- Surrounds the back of a wheel motor, and closes the edge of the plate behind it. The motor has its own screws, so this part carries only knocks.
- Datum: the back plate's inner face, on the wheel's axis; "up" is toward the motor's tail.
- Back plate: 6.5 mm thick, 51.4 mm wide, from 21.2 mm below to 55.2 mm above. At each thread a lug, 14 x 10 mm, reaches out as far as 55 mm wide, 23 mm below and 57 mm above.
- M3 threads in the lugs, as (across, up): (0, 52.6), (±23.8, 6), (±21, -18.5).
- Motor: 40.2 mm wide, from 13 mm below to 48.1 mm above, corners cut by 4.5 mm. It starts at 6.5 mm, and its cable sockets at 33 mm must stay free.
- An arm sweeps past 1 mm behind the datum.
- Indoors, 20 a year.

Knocks alone don't need metal, and PLA printed on the outer face gives a clean front.

The outline is 55 x 80 mm, flush with the plate's lugs. The frame is 15 mm deep: a 1.6 mm skirt hides the plate's edge over the first 6.5 mm, and a solid ring, 8.5 mm thick, goes round the motor. It ends 18 mm before the cable sockets. Behind, it stops level with the plate, so the arm still passes.

The motor's opening has 0.2 mm of play on each side, so the motor drops in afterwards without forcing its case. The skirt is cut away at the five lugs, also with 0.2 mm.

The ring is narrowest beside the motor, about 7 mm. The two screws there stand in its middle, where a 5.5 mm head still lies flat.

The part in CadQuery (millimetres):

```python
"""Carrier frame."""

import cadquery as cq

LEAD = 0.4
PLAY = 0.2
M3_HOLE = 3.4
SERVO_W = 40.2
SERVO_NOSE = 13
SERVO_TAIL = 48.1
BACK_T = 6.5
FRAME_T = 8.5
CARRIER_W, CARRIER_LOW, CARRIER_HIGH = 55, -23, 57
CARRIER_SCREWS = [(0, 52.6), (-23.8, 6), (23.8, 6), (-21, -18.5), (21, -18.5)]


def carrier_block(height, inset=0):
    return (
        cq.Workplane("XY")
        .center(0, (CARRIER_LOW + CARRIER_HIGH) / 2)
        .rect(CARRIER_W - 2 * inset, CARRIER_HIGH - CARRIER_LOW - 2 * inset)
        .extrude(height)
        .edges("|Z")
        .fillet(3 - inset)
    )


def carrier_lugs(height, grow=0):
    """Where the back plate reaches through the frame's skirt, at the screws."""
    return (
        cq.Workplane("XY")
        .pushPoints(CARRIER_SCREWS)
        .rect(14 + 2 * grow, 10 + 2 * grow)
        .extrude(height)
    )


def make_carrier_frame():
    top = BACK_T + FRAME_T
    servo_opening = cq.selectors.BoxSelector(
        (-SERVO_W / 2 - 1, -SERVO_NOSE - 1, top - 0.1),
        (SERVO_W / 2 + 1, SERVO_TAIL + 1, top + 0.1),
    )
    return (
        carrier_block(top)
        .faces(">Z")
        .edges()
        .chamfer(0.8)
        .cut(carrier_block(BACK_T, 1.6))
        .cut(carrier_lugs(BACK_T, PLAY))
        .cut(servo_block(top, PLAY))
        .edges(servo_opening)
        .chamfer(LEAD)
        .faces(">Z")
        .workplane(origin=(0, 0, top))
        .pushPoints(CARRIER_SCREWS)
        .hole(M3_HOLE)
    )


def servo_block(height, grow=0):
    return (
        cq.Workplane("XY")
        .center(0, (SERVO_TAIL - SERVO_NOSE) / 2)
        .rect(SERVO_W + 2 * grow, SERVO_NOSE + SERVO_TAIL + 2 * grow)
        .extrude(height)
        .edges("|Z")
        .chamfer(4.5)
    )


result = make_carrier_frame()
```
